It joins the left shank of a walking exoskeleton to the foot, and holds the ankle's adjustable limit. Datum: ankle axis x = y = 0; x forward, y up, z inward; mm.

- Ankle pin: 10 diameter
- Foot's rocker: radius 15, with a 10 wide tail to radius 47, pointing 30° above rearward when the foot is 14° toe-up; z 16.2–24.8
- Foot's stirrup: 26 wide, z 24.8–30.8, leaves downward at 0° and swings 15° forward, toe-up
- On the tail at radius 41, z 22.5: an M8 limit screw from below, which must keep its setting, and a spring, 12 diameter × 27, from above
- Shank's lug: x ±15, y 48–106, up to z 31, with two 1 mm friction washers behind it, at y 58 and 92. A 6 mm hinge pin runs fore and aft at y 58, z 22; an M6 lock stud at y 92. Swing 0–5°, the foot outward
- Lid on z 31: 4 mm dowels at ±(17.8,11.1); M3 at (−43,39), (14,27), (−22,68)
- 122 N m at every step
- 100 a year

The limit screw pushes with 122 / 0.041 = 2,980 N at each step. That calls for 7075, milled from plate to 19 mm thick, and for 11 mm of M8 thread in solid metal. A small cross hole takes a nylon-tipped screw that keeps the setting.

Rocker, spring and stirrup drop in from the inner face, so one open pocket holds them, over a 4 mm floor. The floor alone is a short seat for the pin. The lid carries the pin's other end, and the two dowels bring that load back into the housing. These three holes are reamed through housing and lid together, and the two stay a pair.

Two cheeks straddle the shank's lug. The front one is 8 mm thick and ends at y 67, just above the hinge pin. The rear one is 13 mm and goes on to y 105 for the lock. The stud is 34 mm above the hinge, where 5° moves it 3 mm, so its hole is 9 mm. The cross holes are drilled in a jig.

The part in CadQuery (millimetres):

```python
"""Left ankle housing."""

import math
import cadquery as cq

ANKLE_ANGLES = (0, 15)
EVERSIONS = (0, 5)
PITCH = {3: 0.5, 4: 0.7, 5: 0.8, 6: 1.0, 8: 1.25}
LEAD_IN, PIN_GRIP = 0.4, 0.02
ANKLE_R = 25
ANKLE_Z = (-31, -12)
ANKLE_FLOOR_Z = -16
LUG_W = 30
LUG_Y = (48, 106)
LINING_T = 1
LUG_R, LUG_GAP = 3.2, 1.2  # the lug's lower corners, and its room to swing in the housing
EVERSION_AT, EVERSION_LOCK_Y = (58, -22), 92
TAIL_ANGLE, TAIL_R, TAIL_W = 150, 41, 10
SPRING_FITTED = 27
LIMIT_Z = -22.5
ANKLE_SCREWS, LID_DOWEL_D, LID_DOWELS = [(-43, 39), (14, 27), (-22, 68)], 4, (42, 2, 32)
STIRRUP_W = 26
ROCKER_R = 15
ANKLE_PIN = 10


def polar(r, angle, about=(0, 0)):
    return about[0] + r * math.cos(math.radians(angle)), about[1] + r * math.sin(math.radians(angle))


def circle_of(d, count, start=0, about=(0, 0)):
    return [polar(d / 2, start + 360 * k / count, about) for k in range(count)]


def bore(d, z0, z1, at=((0, 0),), plane="XY"):
    return cq.Workplane(plane).workplane(offset=z0).pushPoints(at).circle(d / 2).extrude(z1 - z0)


def seat(d, mouth, floor, at=((0, 0),)):
    """A bore that fits, with its lead-in."""
    cone = cq.Solid.makeCone(d / 2 + LEAD_IN, d / 2, LEAD_IN)
    lead_in = (
        cq.Workplane("XY", origin=(0, 0, mouth))
        .pushPoints(at)
        .eachpoint(lambda loc: cone.moved(loc), useLocalCoordinates=True)
    )
    return bore(d, mouth, floor, at).union(lead_in)


def tapped(m, mouth, end, at=((0, 0),)):
    """A blind thread, and the tap drill's hole two pitches beyond it."""
    drill = round(m - PITCH[m] + 0.01, 1)
    return bore(m, mouth, end, at).union(bore(drill, end, end + 2 * PITCH[m], at))


def round_corners(body, corners, z):
    """The body with its upright edges at the corners (x, y, r) rounded."""
    for x, y, r in corners:
        body = body.edges("|Z").edges(cq.selectors.NearestToPointSelector((x, y, z))).fillet(r)
    return body


def outline(points, z0, z1):
    """A prism with straight sides; a point (x, y, r) is a rounded corner."""
    body = (
        cq.Workplane("XY", origin=(0, 0, z0))
        .polyline([p[:2] for p in points])
        .close()
        .extrude(z1 - z0)
    )
    return round_corners(body, [p for p in points if len(p) > 2], (z0 + z1) / 2)


def along_tail(r, s, angle=TAIL_ANGLE):
    """A point r along the ankle's tail and s across it, toward the limit screw."""
    return polar(s, angle + 90, polar(r, angle))


def ankle_outline():
    back = -LUG_W / 2 - LINING_T
    side, tail_side = 23, 18
    body = outline(
        [
            (side, 0),
            (side, 67, 2),
            (LUG_W / 2 + 0.05, 67),
            (LUG_W / 2 + 0.05, LUG_Y[0] - LUG_GAP, LUG_R),
            (back, LUG_Y[0] - LUG_GAP, LUG_R),
            (back, 105),
            (-29, 105, 4),
            (-29, 73, 8),
            (*along_tail(66, 9), 4),
            (*along_tail(62, tail_side), 3),
            along_tail(10, tail_side),
        ],
        *ANKLE_Z,
    ).union(bore(2 * ANKLE_R, *ANKLE_Z))
    # where the straight sides run into the round end
    meets = [
        (side, math.sqrt(ANKLE_R**2 - side**2), LUG_R),
        (*along_tail(math.sqrt(ANKLE_R**2 - tail_side**2), tail_side), LUG_R),
    ]
    return round_corners(body, meets, sum(ANKLE_Z) / 2)


EVERSION_SWING = (EVERSION_LOCK_Y - EVERSION_AT[0]) * math.radians(EVERSIONS[1])
LIMIT_FACE = 18
DRAG_SCREW = along_tail(TAIL_R, 12.5)  # its nylon tip keeps the limit screw set


def make_right_ankle_housing():
    wall, floor = TAIL_W / 2 + 2, -TAIL_W / 2 - SPRING_FITTED
    room_z = (ANKLE_Z[0], ANKLE_FLOOR_Z)
    spring_room = outline(
        [
            along_tail(0, 16),
            (*along_tail(34, wall), 6),
            (*along_tail(TAIL_R + 9.5, wall), 3.2),
            (*along_tail(TAIL_R + 9.5, floor), 3.2),
            (*along_tail(TAIL_R - 9.5, floor), 3.2),
            (*along_tail(TAIL_R - 9.5, -16), 2),
            along_tail(0, -16),
        ],
        *room_z,
    )
    stirrup_side = polar(STIRRUP_W / 2 + 0.5, ANKLE_ANGLES[1])
    stirrup_room = outline(
        [
            (-STIRRUP_W / 2, 0),
            (-STIRRUP_W / 2, -30),
            polar(30, ANKLE_ANGLES[1] - 89, stirrup_side),
            stirrup_side,
        ],
        *room_z,
    )
    across_tail = cq.Plane(
        origin=(0, 0, 0),
        xDir=(*polar(1, TAIL_ANGLE + 180), 0),
        normal=(*polar(1, TAIL_ANGLE + 90), 0),
    )
    return (
        ankle_outline()
        .cut(spring_room)
        .cut(bore(2 * (ROCKER_R + 1.2), *room_z))
        .cut(stirrup_room)
        .cut(seat(ANKLE_PIN - PIN_GRIP, ANKLE_FLOOR_Z, ANKLE_Z[1]))
        .cut(seat(LID_DOWEL_D - PIN_GRIP, *ANKLE_Z, circle_of(*LID_DOWELS)))
        .cut(bore(4, LIMIT_Z, ANKLE_Z[1], [DRAG_SCREW]))
        .cut(tapped(3, ANKLE_Z[0], ANKLE_Z[0] + 8, ANKLE_SCREWS))
        .cut(bore(6 - PIN_GRIP, -50, 30, [EVERSION_AT], "YZ"))
        .cut(
            bore(
                round(6 + EVERSION_SWING, 1),
                -35,
                0,
                [(EVERSION_LOCK_Y, EVERSION_AT[1] + EVERSION_SWING / 2)],
                "YZ",
            )
        )
        .cut(bore(8, 0, LIMIT_FACE + 1, [(-TAIL_R, LIMIT_Z)], across_tail))
    )


part = make_right_ankle_housing()

result = part.mirror("XY")
```
